- Half of a hinged spring clip that grips a soldered 8-lead chip and carries four live contacts; 400,000 a year, two per clip.
- Datum: hinge axis. x runs to the handle, y outward.
- Pin: 1.7 mm; a knurl 1.5 mm long, 2.0 mm over its crests, presses into one jaw.
- Swing: from 11.5° off the middle plane (shut) to parallel (open), stopped at both ends.
- Spring: 6.8 mm outside, 5.2 inside, centred at x 12.8; open, it ends at y 3.5 and pushes 28 N.
- Contacts: 0.4 mm strip, 1.27 mm pitch, y 4.85 to 6.0, from x −18.9, entering from the handle. Anchors at x 18.5 to 21.8, centred on y 5.45, 2.2 mm high, barbs 2.7.
- Leads: 0.4 mm wide, to be found by feel.
- Room: 7 mm wide for the first 2.5 mm from the tip, then 12 mm.
- Pinch: 80 N at x 18.5.

The jaw must insulate, stay stiff and hold many small features, so it is injection moulded in PA6-GF30. One flush and one inset lug let two identical jaws interleave, so one shape serves both sides.

The pin holes are 1.85 mm: free on the shank, tight on the knurl. Humps on a line 11.5° off the jaw's axis meet flat when shut. A spigot in the spring pocket reaches y = 0 and meets its twin when open.

The contacts lie in 0.47 mm slots, open along the mould's pull. Behind them a tunnel passes under the spring pocket to 2.5 mm grooves, which the barbs bite. The pocket floor is only 0.5 mm at its thinnest. A crosswise window lets the mould hold the far end of the tunnel's slender core.

The nose is 5.9 mm wide and the body 10 mm. Three pointed lips, 0.15 mm wide at the tip and 0.55 mm behind it, enter the 0.87 mm gaps between leads, and two more pass outside the row.

CAD program (CadQuery, mm):

```python
"""Jaw."""

import cadquery as cq
from math import cos, radians, sin, tan

PITCH = 1.27  # SOIC leads (JEDEC MS-012)
ROW = [k * PITCH for k in (1.5, 0.5, -0.5, -1.5)]
SHUT = 11.5  # each jaw's angle to the middle plane; fully open, the jaws are parallel
DRAFT, CORE_DRAFT = 0.6, 0.5  # outside, and in slots and tunnel
SLOPE = tan(radians(DRAFT))
WIDTH, NOSE_WIDTH = 10, 5.9
NOSE_X, SHOULDER_X, STEP_X, END_X = -19, -15.9, -4, 22.3
INNER_Y, NOSE_Y, OUTER_Y = 3.2, 6.8, 7.6
HOLLOW_X, HOLLOW_Y = (-14, -8.1), 3.6
HUMP_X = (-5.8, -2.4)
COMB = [(-19.4, 4.65), (-19.25, 4.65), (-18.4, 5.5), (-17.5, 5.5), (-14.7, 4.9)]
LIP_WIDTH, LIP_POINT, LIP_TAPER = 0.55, 0.15, 0.5  # pointed, they find the 0.86 gaps between leads from 0.35 aside
TOE_Y = 6.3  # room between the lips for the leads' toes
PAD_Y, PAD_LENGTH, PAD_RAMP = 2.5, 8.8, 1.1
CORNER_R, EDGE_R = 0.3, 0.2
LUG_R, LUG_SPLIT = 2.2, 3
LUG_HOLE, LUG_PLAY = 1.85, 0.1  # play at each lug's face; the spring seats the pin in its holes and keeps the rows in register
RECESS_AT, RECESS_SIZE, RECESS_DEPTH = (3.9, 1.5), (3, 2), 0.6
WINDOW_X, WINDOW_WIDTH, WINDOW_DRAFT = (-3, -1.4), 8.6, 3
DIMPLE_X, DIMPLE_D, DIMPLE_PIP, DIMPLE_DEPTH = 1.2, 1.5, 0.8, 0.15
GRAIN_SIZE, GRAIN_PITCH, GRAIN_DEPTH = (0.8, 0.4), (1.4, 1.6), 0.05
GRAIN_FIELDS = [(-10, (8, 6)), (-17, (2, 3))]  # middle and count, on the jaw's front and on the nose
FLOOR_Y = 6  # floor of the contact slots, and the parting line
RIB = 0.8
SLOT_WIDTH = PITCH - RIB
FLARE_X, FLARE_WIDTH = (-3.4, -2.7), 0.8  # the slots' rear ends flare to lead the blades in
TUNNEL_X, TAIL_Y, TUNNEL_SIZE = -1.6, 5.45, (1.3, 5)
SILL_Y = TAIL_Y - TUNNEL_SIZE[0] / 2  # floor of the window
WELL_X, WELL_WIDTH = (-5.4, -2.2), 4.5  # cores the hump out to the sill
ANCHOR_X, GROOVE_SIZE = 18.5, (2.5, 0.45)  # at the handle's end, grooves hold each contact by both edges
SEAT_X, SEAT_Y, POCKET_D = 12.8, 3.5, 7.5
SPIGOT_D = (3, 2.4)  # root and tip; the two spigots meet and end the stroke
SPRING_D = 6.8


def cheek(z_from, z_to, parting=FLOOR_Y):
    """A slab along the jaw, drafted both ways from the parting line."""
    reach = 10
    return (
        cq.Workplane("YZ", origin=(-2 * END_X, 0, 0))
        .polyline([(parting + y, z_from + abs(y) * SLOPE) for y in (-reach, 0, reach)]
                  + [(parting + y, z_to - abs(y) * SLOPE) for y in (reach, 0, -reach)])
        .close()
        .extrude(4 * END_X)
    )


def core(plane, origin, wall, depth):
    """A core that widens with depth; its outline is the wall and the wall's mirror image."""
    plane = cq.Plane.named(plane, origin)
    outline = wall + [(x, -y) for x, y in wall[::-1]]
    mouth = cq.Wire.makePolygon([plane.toWorldCoords(p) for p in outline], close=True)
    end = mouth.offset2D(depth * tan(radians(CORE_DRAFT)), "intersection")[0]
    return cq.Workplane(obj=cq.Solid.makeLoft([mouth, end.translate(plane.zDir * depth)], True))


def window():
    """The crosswise window; its steel shuts off the slots and holds the end of the tunnel's core."""
    return (
        cq.Workplane("XZ", origin=(sum(WINDOW_X) / 2, OUTER_Y, 0))
        .rect(WINDOW_X[1] - WINDOW_X[0], WINDOW_WIDTH)
        .extrude(OUTER_Y - SILL_Y, taper=WINDOW_DRAFT)
    )


def tunnel():
    """The hollow handle, from the window to the grooves for the contacts' anchors."""
    height, width = TUNNEL_SIZE
    room = core("YZ", (TUNNEL_X, TAIL_Y, 0), [(height / 2, width / 2), (-height / 2, width / 2)], END_X - TUNNEL_X)
    grooves = (
        cq.Workplane("YZ", origin=(ANCHOR_X, TAIL_Y, 0))
        .pushPoints([(0, z) for z in ROW])
        .rect(*GROOVE_SIZE)
        .extrude(END_X - ANCHOR_X)
    )
    return room.union(grooves)


def dimple():
    return (
        cq.Workplane("XY", origin=(DIMPLE_X, FLOOR_Y, -WIDTH / 2))
        .circle(DIMPLE_D / 2)
        .circle(DIMPLE_PIP / 2)
        .extrude(DIMPLE_DEPTH)
    )


rise = tan(radians(SHUT))
hump = [(x, -x * rise) for x in HUMP_X]  # the humps meet when the clip is shut
heel = HUMP_X[1] + INNER_Y * SLOPE
pad = (SEAT_X - PAD_LENGTH / 2, SEAT_X + PAD_LENGTH / 2)
gap = LUG_PLAY / 2 - FLOOR_Y * SLOPE

nose = (
    cq.Workplane("XY", origin=(0, 0, -WIDTH))
    .polyline([(NOSE_X, NOSE_Y), *COMB, (HOLLOW_X[0], NOSE_Y)])
    .close()
    .extrude(2 * WIDTH)
    .intersect(cheek(-NOSE_WIDTH / 2, NOSE_WIDTH / 2, NOSE_Y))
)
# the gaps between the lips
tip, half = COMB[0][1], (PITCH - LIP_WIDTH) / 2
flank = [(tip, (PITCH - LIP_POINT) / 2), (tip + LIP_TAPER, half), (TOE_Y, half - (TOE_Y - tip - LIP_TAPER) * SLOPE)]
lip_gap = (
    cq.Workplane("YZ", origin=(COMB[0][0], 0, 0))
    .polyline([(y, -z) for y, z in flank] + flank[::-1])
    .close()
    .extrude(COMB[2][0] - COMB[0][0])
)
for z in ROW:
    nose = nose.cut(lip_gap.translate((0, 0, z)))

# one flush and one inset, so that two like jaws interleave
arc_x, arc_y = LUG_R * cos(radians(DRAFT)), -LUG_R * sin(radians(DRAFT))
lugs = (
    cq.Workplane("XY", origin=(0, 0, -WIDTH))
    .moveTo(-arc_x, arc_y)
    .threePointArc((0, -LUG_R), (arc_x, arc_y))
    .lineTo(LUG_R + SEAT_Y * SLOPE, SEAT_Y)
    .lineTo(STEP_X, SEAT_Y)
    .lineTo(*hump[1])
    .lineTo(-LUG_R, LUG_R * rise)
    .close()
    .moveTo(0, 0)
    .circle(LUG_HOLE / 2)
    .extrude(2 * WIDTH)
    .intersect(cheek(LUG_SPLIT + gap, WIDTH / 2).union(cheek(gap - LUG_SPLIT, -gap)))
)

# a ridged floor: the spring stands on its front half when shut, on its rear half when open
front, rear, deepest = SEAT_X - POCKET_D, SEAT_X + POCKET_D, SEAT_Y + SPRING_D / 2 * rise
pocket = (
    cq.Workplane("XY", origin=(0, 0, -WIDTH))
    .polyline([(front, 0), (rear, 0), (rear, SEAT_Y), (SEAT_X, SEAT_Y), (SEAT_X - SPRING_D / 2, deepest), (front, deepest)])
    .close()
    .extrude(2 * WIDTH)
    .intersect(cq.Workplane("XZ", origin=(SEAT_X, PAD_Y, 0)).circle(POCKET_D / 2).extrude(-SEAT_Y))
)

jaw = (
    cq.Workplane("XY", origin=(0, 0, -WIDTH))
    .polyline([(SHOULDER_X, NOSE_Y), (HOLLOW_X[0], HOLLOW_Y), (HOLLOW_X[1], HOLLOW_Y), *hump,
               (heel, INNER_Y), (pad[0] - PAD_RAMP, INNER_Y), (pad[0], PAD_Y),
               (pad[1], PAD_Y), (pad[1] + PAD_RAMP, INNER_Y), (END_X, INNER_Y), (END_X, OUTER_Y),
               (STEP_X, OUTER_Y), (STEP_X, NOSE_Y)])
    .close()
    .extrude(2 * WIDTH)
    .edges("|Z")
    .filter(lambda e: e.Center().x > 0 or round(e.Center().y, 1) in (HOLLOW_Y, OUTER_Y))
    .fillet(CORNER_R)
    .intersect(cheek(-WIDTH / 2, WIDTH / 2))
    .edges("|X and >Y")
    .fillet(EDGE_R)
    .union(nose)
    .union(lugs)
)

# Spring pocket and spigot
spigot = cq.Solid.makeCone(SPIGOT_D[0] / 2, SPIGOT_D[1] / 2, FLOOR_Y, cq.Vector(SEAT_X, FLOOR_Y, 0), cq.Vector(0, -1, 0))
jaw = jaw.cut(pocket).union(cq.Workplane(obj=spigot))

# Contact slots, the well in the hump, the window, and the tunnel behind it
wall = [(FLARE_X[1], FLARE_WIDTH / 2), (FLARE_X[0], SLOT_WIDTH / 2), (NOSE_X, SLOT_WIDTH / 2)]
for z in ROW:
    jaw = jaw.cut(core("XZ", (0, FLOOR_Y, z), wall, FLOOR_Y))
well = core("XZ", (0, SILL_Y, 0), [(WELL_X[1], WELL_WIDTH / 2), (WELL_X[0], WELL_WIDTH / 2)], SILL_Y + LUG_R)
jaw = jaw.cut(well).cut(window()).cut(tunnel())

# Recess beside the lug, dimple in the side, and the grain on the nose
recess = (
    cq.Workplane("XZ", origin=(RECESS_AT[0], INNER_Y, RECESS_AT[1]))
    .slot2D(*RECESS_SIZE)
    .extrude(-RECESS_DEPTH)
)
jaw = jaw.cut(recess).cut(dimple())
for x, count in GRAIN_FIELDS:
    for s in (-1, 1):
        grain = (
            cq.Workplane("XZ", origin=(x + s * GRAIN_PITCH[0] / 4, NOSE_Y, s * GRAIN_PITCH[1] / 4))
            .rarray(*GRAIN_PITCH, *count)
            .ellipse(GRAIN_SIZE[0] / 2, GRAIN_SIZE[1] / 2)
            .extrude(GRAIN_DEPTH)
        )
        jaw = jaw.cut(grain)

result = jaw
```
